Three wrist motors of a robot sit on the rear of its forearm; design what carries them and closes the opening. Datum: the drive shafts' common line, y up.

- Forearm flange: 232 × 296, corners 34, centred at y −51, rim 15 wide. M6 threads at x ±108.5, y −167, −66, 35, and x ±50, y −191.5, 89.5.
- Motors: 100 mm square, 5.5 kg, 172 long, spigot 80, four 6.6 mm holes on a 100 mm circle. One drives in line at the datum. Two drive belts from x ±62, y −139.3; each must go in 3.5 mm nearer the shafts, then be drawn out to tension its belt.
- Six finished leads with 27 mm plugs, and an earth lead, pass through grommets at x ±76, y 49.
- A hook must reach each belt near x ±65, y −57. Covers: 30 mm spigot, two M4 screws 43 apart, O-ring of 2 mm cord.
- One M6 earth screw.

Splashes; 400 a year.

The two kinds of motor ask for two kinds of seat. The in-line motor gets a close 80 mm bore, which centres it on its shaft. The belt motors get 88 mm openings, so a spigot can move 4 mm, enough for the 3.5 mm of entry. They are held by M5 screws in the motors' 6.6 mm holes, which leaves 0.8 mm each way to set the tension.

I mill it from 15 mm plate of 6061. All threads go right through, and the ten fixing screws sink 7 mm into counterbores with 8 mm left under their heads. The motors weigh little for such a plate.

The lead holes are 36 mm, so a 27 mm plug passes beside leads already in place. Two 30 mm ports at x ±72, y −57 open onto the belts' outer runs; each has a recess for the cover's O-ring. The earth thread is at x −76, y 5. After milling, the plate is tumbled and painted. Masked first are the side toward the forearm, all bores, counterbores and threads, the faces under the motors and port covers, and a 16 mm spot round the earth thread: paint would spoil the close bore and insulate the earth lug. Flange sealant closes the joints with the forearm and the motors against splashes.

The part in build123d (millimetres):

```python
"""Motor plate. The drive shafts' line lies at x 0, y 145 here, so each y is 145 more than in the brief; z = 0 is the face on the forearm.
A6 is the in-line motor; A4 and A5 drive the belts."""

import math
from collections import namedtuple
from build123d import *

ARM_Z = 145
X, Y, Z = Vector(1, 0, 0), Vector(0, 1, 0), Vector(0, 0, 1)
LEAD = 0.5  # lead-in on turned edges and milled seats
RING_ENTRY = (2, 30)  # lead-in of a seat into which an O-ring is pushed: long, and its angle to the axis
CORD_ROOM = (2.7, 1.55)
POINT = 140  # drill point
PITCH = {3: 0.5, 4: 0.7, 5: 0.8, 6: 1, 8: 1.25, 10: 1.5, 12: 1.75, 16: 2}
CLEAR = {3: 3.4, 4: 4.5, 5: 5.5, 6: 6.6, 8: 9, 10: 11, 12: 13.5, 16: 17.5}
Cut = namedtuple("Cut", "name kind at points d depth above start", defaults=(0, 0))
CENTRE = [(0, 0)]


def face(x, y, z, out, right=None):
    """The plane through a point that looks toward out."""
    return Plane((x, y, z), right or (Y if abs(out.X) > 0.9 else X), out)


def polar(radius, angle):
    return radius * math.cos(math.radians(angle)), radius * math.sin(math.radians(angle))


def ring(circle, count, start=0.0):
    return [polar(circle / 2, start + k * 360 / count) for k in range(count)]


def grid(xs, ys):
    return [(x, y) for y in ys for x in xs]


def both(v):
    return -v, v


def ring_room(name, at, spigot, start):
    """For an O-ring round a spigot."""
    return Cut(f"{name} O-ring room", "recess", at, CENTRE, spigot + 2 * CORD_ROOM[0], CORD_ROOM[1], 0, start)


Motor = namedtuple("Motor", "square length corner flange spigot circle screw shaft shaft_l key key_at sockets rated peak brake kg")  # torques at standstill
WRIST_MOTOR = Motor(100, 172, 124, 10, 80, 100, 6, 19, 40, 6, (18, 38), (100, 140), 3.2, 10, 4, 5.5)  # a stronger brake would overload A6's gear in an emergency stop
BACK_W = 232
BACK_H = 296
BACK_Z = 94
BACK_R = 34
BACK_T = 15
BACK_SCREWS = [*grid(both(108.5), (-22, 79, 180)), *grid(both(50), (-46.5, 234.5))]  # their counterbores stand clear of the belt motors' holes
BELT_PITCH = 5
BELT_TEETH = 105
PULLEY_TEETH = 44
BELT_C = (BELT_TEETH - PULLEY_TEETH) * BELT_PITCH / 2
MOTOR_Y = 62
MOTOR_Z = ARM_Z - math.sqrt(BELT_C ** 2 - MOTOR_Y ** 2)
WRIST_MOTOR_AT = {"A4": (-MOTOR_Y, MOTOR_Z), "A5": (MOTOR_Y, MOTOR_Z), "A6": (0, ARM_Z)}
GROMMETS, GROMMET_D, BACK_EARTH = grid(both(76), [194]), 36, (-76, 150)  # a motor's plug passes a grommet's hole beside the other leads
PORT_D = 30
PORT_SCREWS = ring(43, 2, 90)
BELT_PORTS = grid(both(72), [88])  # in the motor plate: a hook holds each belt open for its motor's pulley, and a meter reads its tension
BACK_AT = face(0, 0, BACK_T, Z)  # the motor plate has x across, y up and z to the rear
BELT_MOTORS = [(-y, z) for y, z in (WRIST_MOTOR_AT["A4"], WRIST_MOTOR_AT["A5"])]
BACK_CUTS = [Cut("belt motor seats", "recess", BACK_AT, BELT_MOTORS, WRIST_MOTOR.spigot + 8, BACK_T + 0.5),  # each motor goes in toward the shafts, where its belt is slack, and is drawn out to tension it
             Cut("grommet holes", "recess", BACK_AT, GROMMETS, GROMMET_D, BACK_T + 0.5),
             Cut("screw holes", "drill", BACK_AT, BACK_SCREWS, CLEAR[6], BACK_T), Cut("counterbores", "flat", BACK_AT, BACK_SCREWS, 11, 7),
             Cut("belt motor threads", "tap", BACK_AT, [(u + x, v + y) for x, y in BELT_MOTORS for u, v in ring(WRIST_MOTOR.circle, 4, 45)], 5, BACK_T + 2),
             Cut("A6 motor seat", "seat", BACK_AT, [(0, ARM_Z)], WRIST_MOTOR.spigot, BACK_T + 0.5),
             Cut("A6 motor and earth threads", "tap", BACK_AT, [*((u, v + ARM_Z) for u, v in ring(WRIST_MOTOR.circle, 4, 45)), BACK_EARTH], 6, BACK_T + 2),
             Cut("belt ports", "recess", BACK_AT, BELT_PORTS, PORT_D, BACK_T + 0.5), ring_room("port", BACK_AT, PORT_D, PORT_D)._replace(points=BELT_PORTS),
             Cut("port cover threads", "tap", BACK_AT, [(u + x, v + y) for x, y in BELT_PORTS for u, v in PORT_SCREWS], 4, BACK_T + 2)]


def pad(at, width, height, radius, amount, taper=0.0, mode=Mode.ADD):
    """A rounded rectangle, extruded from the plane."""
    with BuildSketch(at, mode=Mode.PRIVATE) as outline:
        RectangleRounded(width, height, radius)
    extrude(outline.sketch, amount, dir=at.z_dir, taper=taper, mode=mode)


def spun(points):
    """The solid of revolution about z with this outline of (diameter, z)."""
    return Solid.revolve(Face(Wire.make_polygon([(d / 2, 0, z) for d, z in points])), 360, Axis.Z)


def drilled_depth(c):
    return c.depth + {"tap": 3 * PITCH.get(c.d, 0), "ream": 1.5}.get(c.kind, 0)


def drill_d(c):
    if c.kind == "ream":
        return round(c.d) - 0.5 if c.d > 13 else round(c.d - 0.2, 1)
    return round(c.d - PITCH[c.d] + 0.001, 1) if c.kind == "tap" else c.d


def cutters(c):
    """The room that a machined feature leaves."""
    top, low = c.above + 0.01 * (c.kind != "groove"), -c.depth
    if c.kind in ("face", "pocket", "outline"):
        (x0, y0), (x1, y1) = c.points
        outline = Face.make_rect(x1 - x0, y1 - y0)
        outline = outline.fillet_2d(c.d / 2, outline.vertices()) if c.d else outline
        if c.kind == "outline":
            outline = Face(Face.make_rect(x1 - x0 + 2 * c.start, y1 - y0 + 2 * c.start).outer_wire(), [outline.outer_wire()])
        return [c.at.location * Pos((x0 + x1) / 2, (y0 + y1) / 2, low) * Solid.extrude(outline, Z * (top + 2 - low))]
    if c.kind == "keyseat":
        (x0, y), (x1, _) = c.points
        ends = [Solid.make_cylinder(c.d / 2, top + 2 - low, Plane((x, y, low))) for x in (x0, x1)]
        return [c.at.location * Solid.make_box(x1 - x0, c.d, top + 2 - low, Plane((x0, y - c.d / 2, low))).fuse(*ends).clean()]
    if c.kind == "boss":
        outline = [(c.d - 2 * LEAD, top), (c.d, -LEAD), (c.d, low), (c.start, low), (c.start, top)]
    elif c.kind in ("seat", "lead"):
        outline = [(0, top), (c.d + 2 * (LEAD + top), top), (c.d, -LEAD), *[(c.d, low)] * (c.kind == "seat"), (0, low)]
    elif c.kind == "entry":
        long, angle = RING_ENTRY
        outline = [(0, top), (c.d + 2 * (long + top) * math.tan(math.radians(angle)), top), (c.d, -long), (c.d, low), (0, low)]
    elif c.kind in ("drill", "tap", "ream"):
        d, deep = drill_d(c), -drilled_depth(c)
        outline = [(0, top), (c.d, top), *([(c.d, low), (d, low)] if d < c.d - 0.1 else []), (d, deep), (0, deep - d / 2 / math.tan(math.radians(POINT / 2)))]
    else:
        top += c.kind != "groove" and c.above > 0
        outline = [(0, top), (c.d, top), (c.d, low), (0, low)]
    return [c.at.location * Pos(x, y) * spun(outline) for x, y in c.points]


def machine(*lists):
    """Cuts the faces, seats and holes of these lists."""
    for cuts in lists:
        for c in cuts:
            add(cutters(c), mode=Mode.SUBTRACT, clean=False)


with BuildPart() as plate:
    pad(face(0, BACK_Z, 0, Z), BACK_W, BACK_H, BACK_R, BACK_T)
    machine(BACK_CUTS)

result = plate.part
```
